A robot's brake stops a spring-steel star on the motor shaft. The star must slip on the shaft before the gear is hurt. Two of these parts, one on each side of the star, provide the rubbing faces.

- Shaft: 22 mm, with two flats 20.8 mm apart, above a 25 mm shoulder. These parts turn with the shaft; the star slips.
- Star: hub 36 mm across, with a round hole of 22.1 mm.
- Springs press the pack together with 476 N, on a 34.6 mm circle.
- The pack must hold 1.2 N m and slip below 2.8 N m.
- The faces are greased, and may stand still for months before they slip.
- Both sides of the star together have no more than 2.5 mm of height for these parts.

18,000 are needed a year.

The star is steel, so the washer should be a metal that does not seize on it after a long rest. Greased phosphor bronze does that, with a friction of about 0.12 to 0.17.

The outside is 36 mm, the same as the star's hub. The washers are thin, so the upper face is pressed near the springs' rim, at a radius of 17.3 mm, and the lower one near the edge of the shaft's shoulder, at 12.5 mm. The two faces slip at 0.12 × 476 × (0.0173 + 0.0125) = 1.70 N m. At a friction of 0.17 it is 2.41 N m. Both lie inside the window. With both faces pressed at the springs' rim, it would just reach 2.8 N m.

The hole follows the shaft: 22.1 mm round, with two flats 20.9 mm apart. That is 0.1 mm of play, enough to slide on by hand. The flats carry up to 0.17 × 476 × 0.0173 = 1.40 N m, in the upper washer, so the slipping stays between bronze and steel and does not wear the shaft.

The part is flat, 0.91 mm thick, and one stroke makes both outline and keyed hole. At 18,000 a year a stamping tool pays.

The model, in build123d:

```python
"""Large friction washer."""

from functools import cache
from build123d import *

STOCK = 0.5
SEAM = 0.15
LONG_POST = 15
SHORT_POST = 12
BOARD_T, PLATE_T, STAR_T = 1.6, 1.21, 1.52
FRICTION_T = 0.91
SHAFT_FLAT = 0.6
WAVE_H = 0.9
MOTOR_RING = (2, 3, 2, 3)
READER_T = 2.5
MOTOR_READ_GAP = 0.5
SEAL_SHOULDER = 2
TUBE_LIP = 1
PIN_HEAD_T = 2
PIN_STROKE = 3


class Module:
    """One size of joint. Its origin is where the port's axis (+x) meets the joint's (z); the lid is at +z, the output at -z."""

    def __init__(m, **sizes):
        vars(m).update(sizes)
        m.flange_t = m.pilot + m.collar
        m.face = m.end + m.gap + m.flange_t  # seating face of the output flange
        m.seat = m.offset - m.face  # floor of the port's recess
        m.rim = m.pilot - SEAM
        m.ring_z = -m.end  # flush, so that a spanner 4 thick has the whole gap
        m.spline_z = m.ring_z - m.spline_t
        m.gear_z = m.ring_z + m.roller_t + m.hat_t  # the gear's seat in the housing
        m.front_z = m.gear_z + m.plate_t  # top of the bearing plate
        m.floor_z = m.front_z + m.wall - STOCK
        m.stack_z = m.front_z + 1 + m.winding
        m.stack_top = m.stack_z + m.stack
        m.lead_z = m.stack_top + m.winding / 2
        m.roof_z = m.stack_top + m.winding + 1.5
        m.can_r = m.stator_d / 2 + m.wall
        m.shaft_d, m.bearing_d, m.bearing_w = m.bearing
        m.cam_d, m.hub_d = m.shaft_d - 1, m.shaft_d + 2.5
        m.bearing_z = (m.front_z - 0.5 - m.bearing_w, m.roof_z - 1)
        m.hub_z = m.bearing_z[1] + m.bearing_w + WAVE_H + 1.5
        m.board_z = m.boss_z + LONG_POST
        m.shaft_top = m.board_z - READER_T - MOTOR_READ_GAP
        m.disc_z = m.shaft_top - MOTOR_RING[0]  # motor encoder ring; its hub stands on the circlip
        m.clip_z = m.disc_z - MOTOR_RING[1] - m.clip[1]
        m.pinch_z = m.clip_z - m.pinch_n * m.pinch[2] - m.pinch[3] / 4  # nested disc springs, pressed by three quarters of their dish
        m.star_z = m.pinch_z - FRICTION_T - STAR_T
        m.brake_z = m.star_z - FRICTION_T  # the shaft's shoulder
        m.catch_z = m.star_z - PIN_STROKE  # the brake pin's seat
        m.seal_z = m.bearing_z[0] - SEAL_SHOULDER - m.seal[1]
        m.solenoid_z = m.star_z + PIN_HEAD_T
        m.plate_z = m.board_z + BOARD_T + m.mid_post
        m.post_top = m.plate_z + PLATE_T + SHORT_POST
        m.tube_top = round(m.plate_z) + 2
        m.tube_l = m.face - TUBE_LIP + m.tube_top
        m.read_r = m.encoder_d / 2 - 2.5
        m.slide_r, m.slide_w = m.ring_d / 2 + m.screw + 0.2, m.gap - 0.4  # the slide ring lies round the coupling screws' washers
        m.tube_bore = m.tube_d - 2 * m.tube_wall
        m.preload = (m.bearing_d - 4.5, m.bearing_d - 0.3, 0.4, WAVE_H)  # the rear bearing's wave washer


LARGE = Module(
    name="Large", r=58, offset=135.85, end=61, gap=5, collar=2.5, blend=7, mouth_z=57, slant=17,
    crown=68.5, dome=5, lid_r=55.5, lid_round=6, post_r=49, panel=None,
    wall=3.2, pilot=6, pilot_d=111, ring_d=100, screw=4, coupling_l=16, keyhole_d=8.8, align=3, align_l=8,
    size=25, gear_d=110, gear_pcd=102, gear_n=12, gear_l=30, roller_t=22, race_d=89, hat_t=3.5, teeth_d=63.5,
    spline_d=85, spline_t=8, spline_pcd=77, spline_pairs=6, spline_l=20,
    stator_d=85, gap_d=63, rotor_bore=51, stack=23, winding=5.5, lead_y=14, lead_d=8,
    plate_d=92, plate_t=3.5, cord=1, bearing=(25, 37, 7), bearing_name=6805, seal=(33, 4),
    shaft_bore=18, tube_d=16, tube_wall=1.5, brake_d=22, clip=(21, 1.2, 2.8, 4.2), encoder_d=40,
    pinch=(22.4, 34.6, 0.5, 0.7), pinch_n=4, friction_d=36, shaft_ring=(24.2, 1.2, 1.75), bore_ring=(38, 1.5, 2.3),
    press=0.03, boss_z=14.5, pin_r=46.5, star_w=17, mid_post=LONG_POST, board_r=53, board_flat=46.5, disc_r=30,
    motor_amps=9, feed_amps=4, lead_gauge=18, leads=(60, 32, 26),  # cut lengths for motor, solenoid and encoder
    sockets={  # x, y and turn on the drive board
        "tube power": (0, -38, 0), "tube bus": (-33, -17, 90), "port power": (35, -19, 90), "port bus": (33, -1, 90),
        "motor": (36, 13, 90), "brake": (-11, 42, 0), "encoder": (-19, -33, -30),
    },
)


@cache
def make_friction_washer(m):
    with BuildPart() as washer:
        with BuildSketch():
            Circle(m.friction_d / 2)
        extrude(amount=FRICTION_T)
        with BuildSketch():
            Circle(m.brake_d / 2 + 0.05)
            Rectangle(m.brake_d - 2 * SHAFT_FLAT + 0.1, m.friction_d, mode=Mode.INTERSECT)
        extrude(amount=FRICTION_T, mode=Mode.SUBTRACT)
    return washer.part


result = make_friction_washer(LARGE)
```
